- Keeps drips out of an opening in a shaker's housing through which a moving post passes.
- The opening has a fixed collar, 26 mm inside and 29 mm outside at its mouth, 12 mm above the housing's roof.
- The post is 12 mm thick and circles the collar's centre at 5 mm radius, up to 500 rpm. It has a groove 2 mm wide with a 10 mm floor; the groove's lower edge is 14 mm above the roof.
- The cover travels with the post and must never rub on the collar. It has to shelter the whole mouth at every point of the circle.
- Room: 45 mm radius round the post, and up to 28 mm above the roof.
- It goes on over the post's free top end by hand, and comes off again when the housing is removed.
- Culture medium, detergent, 70% ethanol.
- Four per machine, 6,000 a year.

What decides the outside diameter is the post's travel. At the worst point the cover's edge is 5 mm nearer to the collar's centre. With 46 mm it still reaches 23 - 5 - 14.5 = 3.5 mm beyond the collar's outer edge, so drips fall outside.

I make it a flat ring, die cut from 2 mm EPDM sheet. There is nothing to mould, and the rubber withstands water, detergent and ethanol.

The 9.7 mm bore must pass over the 12 mm post, a stretch of 2.3 / 9.7 = 24%, which EPDM takes and recovers from. In the groove it stays stretched by 0.3 mm and grips, so the cover needs no fastener and can be pulled off for service.

The thickness fills the 2 mm groove, which keeps the ring level. Its underside then runs 14 - 12 = 2 mm above the collar.

The model, in build123d:

```python
"""Drip cover. z = 0 is its underside, 14 mm above the housing's roof."""

from build123d import *

COVER_GROOVE = 10
COVER = (COVER_GROOVE - 0.3, 46, 2)
BELOW = (Align.CENTER, Align.CENTER, Align.MIN)
CUT = Mode.SUBTRACT


def rod(diameter, low, high, at=((0, 0),), mode=Mode.ADD):
    with Locations([(x, y, low) for x, y in at]):
        Cylinder(diameter / 2, high - low, align=BELOW, mode=mode)


def bore(diameter, low, high, at=((0, 0),)):
    rod(diameter, low, high, at, CUT)


def make_ring(inside, outside, height):
    with BuildPart() as ring:
        rod(outside, 0, height)
        bore(inside, 0, height)
    return ring.part


result = make_ring(*COVER)
```
